A blade chops the empty copper strip into offcuts of 78 x 14 x 0.2 mm, and while the blade is down an air jet shoots each one lengthwise into a drop shaft. Design the hood that keeps air and offcuts in. Measure x downstream from the cutting edge, y from the strip's middle and z from the flat top of the anvil block, which covers x -9 to 39 and y -88 to 60. The trough in it is 15 deep, from x 0 to 22 and y -85 to 47. The shaft opens in its floor from y -85 to -38. The blade is 8 thick and 84 wide; it drops right behind the edge to z -1.5. The strip comes in up to 5 above the block, between rails that end at x -10. A feed finger slides along x, 10 above the block: its arm lies from y 56 on, and its nose comes as far as x -5. For the hood the block has two M4 threads, 10 deep, at x 31 and y -20 and 20. No cutting force reaches the hood. It runs dry, at 55 strokes a minute. Annual quantity is 40.

The hood continues the trough upward: a pocket of the same outline, 10 mm deep, under a roof 3 thick. A strip raised by 5 can enter, and beside the blade the offcut has 15 + 10 = 25 of headroom. Under the blade, which is down while the jet blows, it has only 15 - 1.5 = 13.5. That is just enough: as a 78 long piece tips over the edge of a 47 long shaft, its tail rises 78 sin 32° - 47 tan 32° = 12. The blade passes through a slot with 1.5 at its ends and behind it, so most of the air has to leave down the shaft. The slot's two rear corners are rounded only 2. With the trough's 4.5 they would clear the blade's square corners by just 4.5 - √(3² + 3²) = 0.26; the screw holes let the hood shift by 0.25 and turn a little as well, so the blade could strike it. A radius of 2 leaves 2 - √(0.5² + 0.5²) = 1.3; the roof is 3 thick there, so a 4 mm cutter does it. Upstream the slot is open over the hood's full height and 87 wide, which lets the 78 wide strip in. Behind the trough a solid margin 17 wide takes two M4 screws with sunk heads. With only air and light scrap to hold, aluminium 6061-T6 is strong enough; it is milled from plate and anodised.

CAD program (OpenSCAD, mm):

```openscad
// Chopper hood. Closes the trough round the blade, so that the jet's air leaves down the shaft. An offcut needs 12 of the 13.5 of headroom under the blade to tip in.
// The cutting edge, from which the brief measures x, lies at x = 129 here; y and z are as in the brief.

$fn = 96;
eps = 0.01;

CLEARANCE = 4.5;  // M4
COUNTERBORE = 7.5;
CHOP_X = 129;  // the cut falls between two rungs of the skeleton: 0.9 kN for its side rails
CHOP_BLOCK = [120, 168, -88, 60];
BLADE = [8, 84];
SLOT_R = 2;  // clears the blade's square corners by 1.3
TROUGH_W = 22;
TROUGH_Y = [-85, 47];
TROUGH_R = 4.5;
CHOP_HOOD_T = 13;
CHOP_HOOD_SCREWS = [[160, -20], [160, 20]];
COVER_T = 3;
HEAD = 4.5;

module block(x0, x1, y0, y1, z0, z1) {
    translate([x0, y0, z0])
        cube([x1 - x0, y1 - y0, z1 - z0]);
}

// A rectangle with corners of radius r, extruded from z0 to z1.
module slab(size, z0, z1, r, at) {
    translate([at[0], at[1], z0])
        linear_extrude(z1 - z0)
            offset(r)
                square([size[0] - 2 * r, size[1] - 2 * r], center = true);
}

// A hole down from z = 0.
module bore(d, depth) {
    translate([0, 0, -depth])
        cylinder(d = d, h = depth + eps);
}

// Clearance hole, counterbored to the depth of head.
module sink(depth, head) {
    bore(CLEARANCE, depth + eps);
    bore(COUNTERBORE, head);
}

module trough(z0, z1) {
    slab([TROUGH_W, TROUGH_Y[1] - TROUGH_Y[0]], z0, z1, TROUGH_R,
         [CHOP_X + TROUGH_W / 2, (TROUGH_Y[0] + TROUGH_Y[1]) / 2]);
}

module hood() {
    difference() {
        block(CHOP_X - 3, CHOP_BLOCK[1], CHOP_BLOCK[2], CHOP_BLOCK[3] - 6, 0, CHOP_HOOD_T);
        trough(-eps, CHOP_HOOD_T - COVER_T);
        slab([2 * BLADE[0] + 3, BLADE[1] + 3], -eps, CHOP_HOOD_T + eps, SLOT_R, [CHOP_X, 0]);
        for (p = CHOP_HOOD_SCREWS)
            translate([p[0], p[1], CHOP_HOOD_T])
                sink(CHOP_HOOD_T, HEAD);
    }
}

hood();
```
